This part ties the frame of a hand-cranked cable stripper to a bench. Positions count from the middle of its top face, x along the crank's shaft.

- The frame stands on it on two feet, 4 mm thick and 45 mm deep, which reach out to x = ±54.
- Two M6 × 8 screws come down through the feet at x = ±45, y = 0, and hold in this part. Their tips must not stand out below.
- Four 5 mm screws hold it to the bench. Their heads must clear the feet and be reached from above.
- A crank turns past one end, its nearest face at x = -76.
- In a jam, 200 N acts across the frame (along y), 139 mm above the top face.
- It is used in dusty sheds. 4,000 are needed a year.

The jam puts 200 × 0.139 = 27.8 N m on the joint. The frame tips over the edge of its feet, 22.5 mm from the screws, so these share 1.24 kN, or about 620 N each if the frame is stiff. As it twists, the screw on the crank's side takes more.

A flat S235 plate, laser-cut and powder coated, does the job. It is 4 mm thick: an 8 mm screw through a 4 mm foot then ends flush with the underside and holds over four pitches. The two threads are tapped in a jig and masked from the powder.

The plate is 143 × 50 mm, which leaves 4.5 mm to the crank. The 5.5 mm bench holes lie at x = ±65, 11 mm beyond the feet, so a screw head and driver have room. They are 33 mm apart in y. Tipping over the far edge, 41.5 mm from the loaded pair, the same jam pulls those two bench screws with about 345 N each on average. The corners are rounded to 4 mm.

CAD program (build123d, mm):

```python
"""Base. Origin: the middle of its underside, BASE_T below the top face."""

from build123d import *

M6 = 6
BASE_L, BASE_W, BASE_R = 143, 50, 4
BASE_T = 4
BENCH_HOLE, BENCH_X, BENCH_Y = 5.5, 130, 33
FOOT_SCREW_X = 45

with BuildPart() as base:
    with BuildSketch():
        RectangleRounded(BASE_L, BASE_W, BASE_R)
        with GridLocations(BENCH_X, BENCH_Y, 2, 2):
            Circle(BENCH_HOLE / 2, mode=Mode.SUBTRACT)
        with GridLocations(2 * FOOT_SCREW_X, 0, 2, 1):
            Circle(M6 / 2, mode=Mode.SUBTRACT)
    extrude(amount=BASE_T)

result = base.part
```
